This is the air cylinder on top of a vacuum valve: one each, 2,000 a year. Heights are from its lower face, which stands on a steel lid.

- **Lid:** four M5 screws on a 46 mm square reach 10.2 mm up. Other screw heads, 8.5 mm wide on an 87 mm circle, must stay reachable.
- **Piston:** 50 mm bore, working between 12.5 and 67 mm. It enters from above, its seal 50.9 mm across when free. Its magnet works customers' 4 mm round switches at the back.
- **Covers:** 52 mm seats, from 0 to 10.5 mm and from 69 to 75 mm, the upper held by a DIN 472 circlip.
- **Front:** a pilot valve on two M3 screws, 6 mm deep, 20.5 mm right of centre at 18.75 and 35.25 mm.
- **Left:** two 1/8 pipe fittings.

Air at 0.7 MPa lifts the upper cover with 0.7 x π/4 x 52² = 1,490 N. The valve hangs from its flanges, so weight counts.

Screws, switches and fittings all need metal outside a round bore, and most of it runs the full length. One extrusion die gives that shape, and 2,000 pieces of 82 mm use 164 m a year. Aluminium lets the magnet reach the switches. Steel would add 5.2 g/cm³ x 113 cm³ = 0.6 kg.

The profile is 58 mm square, so its corners hold the M5 threads with 4 mm left to the cover seat. Two 4.2 mm slots are 4 mm deep, because the die's 0.5 mm radii round off their lips. At 3.5 mm deep their mouths would be about 3.9 mm wide and hold a 4 mm switch by only 0.06 mm a side, less than an extrusion varies, so a switch could come out. At 4 mm deep the mouths are 3.4 mm wide and hold it by 0.3 mm a side.

On the left the wall alone is only 4 mm, so a rib 7.5 mm high carries the pipe threads. From each port a 3 mm duct, set 2.5 mm toward mid-length, opens clear of the covers.

Above 65 mm the bore widens to 51 mm, so the piston's seal passes the upper duct unsqueezed and is not cut. The bore is honed and anodised against wear.

Behind the circlip groove the wall thins to 0.8 mm. The groove lies outside the cover's seal, so that wall sees no air pressure, only the circlip's pull.

CAD program (CadQuery, mm):

```python
"""Barrel."""

import math

import cadquery as cq

LEAD_IN, LEAD_RISE = 1.5, 0.5  # ramp that a seal passes: length, rise
G18 = (9.73, 0.907)  # pipe thread 1/8, ISO 7 and ISO 228: diameter, pitch
TAP_DRILL = {3: 2.5, 5: 4.2, 8: 6.8, G18[0]: 8.8}
FLANGE_Z = 131.5
FLANGE_T = 5.5
PLATE_T = 5
BONNET_T = 12
PLATE_Z = FLANGE_Z + FLANGE_T
BONNET_Z = PLATE_Z + PLATE_T
BARREL_Z = BONNET_Z + BONNET_T
SCREW_D = 5
BARREL_W = 58
BARREL_L, CORNER, DIE_R = 82, 3, 0.5
SLOT_D, SLOT_DEPTH, SLOT_PITCH = 4.2, 4, 31  # C-slots at the back for 4 mm round position switches, deep enough that the rounded lips hold them
FLUTE_IN, FLUTE_OUT, FLUTE_DEPTH, CREASE_W, CREASE_DEPTH = 3.5, 8, 1, 3, 0.6
RIB_X, RIB_W = 36.5, 15  # rib that carries the ports
CYL_D, COVER_D, COVER_DEPTH, END_DEPTH = 50, 52, 10.5, 13
CLIP_D = 55
CLIP_GROOVE = 2.15
CLIP_PLAY = 0.1
PORTS = (10, 69.5)
PORT_TAP, PORT_DEPTH, DUCT_D, DUCT_OFFSET = 7.5, 9, 3, 2.5
DUCTS = (PORTS[0] + DUCT_OFFSET, PORTS[1] - DUCT_OFFSET)
RAMP_Z = DUCTS[1] - 2  # the piston's ring is squeezed only once it is past the duct
TIE_PITCH, TIE_TAP, TIE_DEPTH = 46, 11.5, 13.5
END_T = 6
STEP_Z = BARREL_L - END_DEPTH
CLIP_Z = STEP_Z + END_T + CLIP_PLAY
PILOT_T = 19
PILOT_AT = cq.Vector(13, -(BARREL_W + PILOT_T) / 2, 181)
MOUNT_PITCH = 16.5
MOUNT_X = 7.5
MOUNT_D = 3
MOUNT_TAP = 7
MOUNT_DEPTH = 8.5


def tapped(body, plane, points, d, tap_depth, depth):
    return (
        body.copyWorkplane(cq.Workplane(plane))
        .pushPoints(points)
        .hole(d, tap_depth)
        .pushPoints(points)
        .hole(TAP_DRILL[d], depth)
    )


def extrusion():
    """The extrusion, before it is machined."""
    half = BARREL_W / 2
    body = cq.Workplane("XY").rect(BARREL_W, BARREL_W).extrude(BARREL_L).edges("|Z").chamfer(CORNER)
    rib = (
        cq.Workplane("XY")
        .polyline([(-half, RIB_W / 2 + CORNER), (-RIB_X, RIB_W / 2), (-RIB_X, -RIB_W / 2), (-half, -RIB_W / 2 - CORNER)])
        .close()
        .extrude(BARREL_L)
    )
    body = body.union(rib)

    # C-slots, open at the back face
    mouth = math.sqrt((SLOT_D / 2) ** 2 - (SLOT_DEPTH - SLOT_D / 2) ** 2)
    for x in (-SLOT_PITCH / 2, SLOT_PITCH / 2):
        slot = (
            cq.Workplane("XY")
            .moveTo(x - mouth, half)
            .threePointArc((x, half - SLOT_DEPTH), (x + mouth, half))
            .close()
            .extrude(BARREL_L)
        )
        body = body.cut(slot)

    # crease and flutes of the front face, repeated on the right and at the back
    grooves = cq.Workplane("XY")
    flute_mid, flute_w = (FLUTE_IN + FLUTE_OUT) / 2, FLUTE_OUT - FLUTE_IN
    for x, width, depth, angle in (
        (0, CREASE_W, CREASE_DEPTH, 45),
        (-flute_mid, flute_w, FLUTE_DEPTH, 60),
        (flute_mid, flute_w, FLUTE_DEPTH, 60),
    ):
        mouth, floor = width / 2, width / 2 - depth / math.tan(math.radians(angle))
        grooves = grooves.polyline(
            [(x - mouth, -half), (x + mouth, -half), (x + floor, -half + depth), (x - floor, -half + depth)]
        ).close()
    grooves = grooves.extrude(BARREL_L)
    for angle in (0, 90, 180):
        body = body.cut(grooves.rotate((0, 0, 0), (0, 0, 1), angle))

    return body.edges("|Z").fillet(DIE_R)


# stepped bore with its lead-ins and the clip's groove: radius, z
cyl_r, cover_r = CYL_D / 2, COVER_D / 2
bore = (
    cq.Workplane("XZ")
    .polyline(
        [
            (0, 0),
            (cover_r + LEAD_RISE, 0),
            (cover_r, LEAD_IN),
            (cover_r, COVER_DEPTH),
            (cyl_r, COVER_DEPTH),
            (cyl_r, RAMP_Z - LEAD_IN),
            (cyl_r + LEAD_RISE, RAMP_Z),
            (cyl_r + LEAD_RISE, STEP_Z),
            (cover_r, STEP_Z),
            (cover_r, CLIP_Z - LEAD_IN),
            (cover_r + LEAD_RISE, CLIP_Z),
            (CLIP_D / 2, CLIP_Z),
            (CLIP_D / 2, CLIP_Z + CLIP_GROOVE),
            (cover_r, CLIP_Z + CLIP_GROOVE),
            (cover_r, BARREL_L - LEAD_IN),
            (cover_r + LEAD_RISE, BARREL_L),
            (0, BARREL_L),
        ]
    )
    .close()
    .revolve(360, (0, 0), (0, 1))
)
barrel = extrusion().cut(bore)

# ports and ducts, from the rib; local x runs along the barrel
rib_face = cq.Plane(origin=(-RIB_X, 0, 0), xDir=(0, 0, 1), normal=(-1, 0, 0))
barrel = tapped(barrel, rib_face, [(z, 0) for z in PORTS], G18[0], PORT_TAP, PORT_DEPTH)
barrel = barrel.pushPoints([(z, 0) for z in DUCTS]).hole(DUCT_D, RIB_X)

# tie screws, from below
bottom = cq.Plane(origin=(0, 0, 0), xDir=(1, 0, 0), normal=(0, 0, -1))
tie_square = [(x, y) for x in (-TIE_PITCH / 2, TIE_PITCH / 2) for y in (-TIE_PITCH / 2, TIE_PITCH / 2)]
barrel = tapped(barrel, bottom, tie_square, SCREW_D, TIE_TAP, TIE_DEPTH)

# pilot valve's mount, on the front
front = cq.Plane(
    origin=(PILOT_AT.x + MOUNT_X, -BARREL_W / 2, PILOT_AT.z - BARREL_Z),
    xDir=(1, 0, 0),
    normal=(0, -1, 0),
)
barrel = tapped(barrel, front, [(0, -MOUNT_PITCH / 2), (0, MOUNT_PITCH / 2)], MOUNT_D, MOUNT_TAP, MOUNT_DEPTH)

result = barrel
```
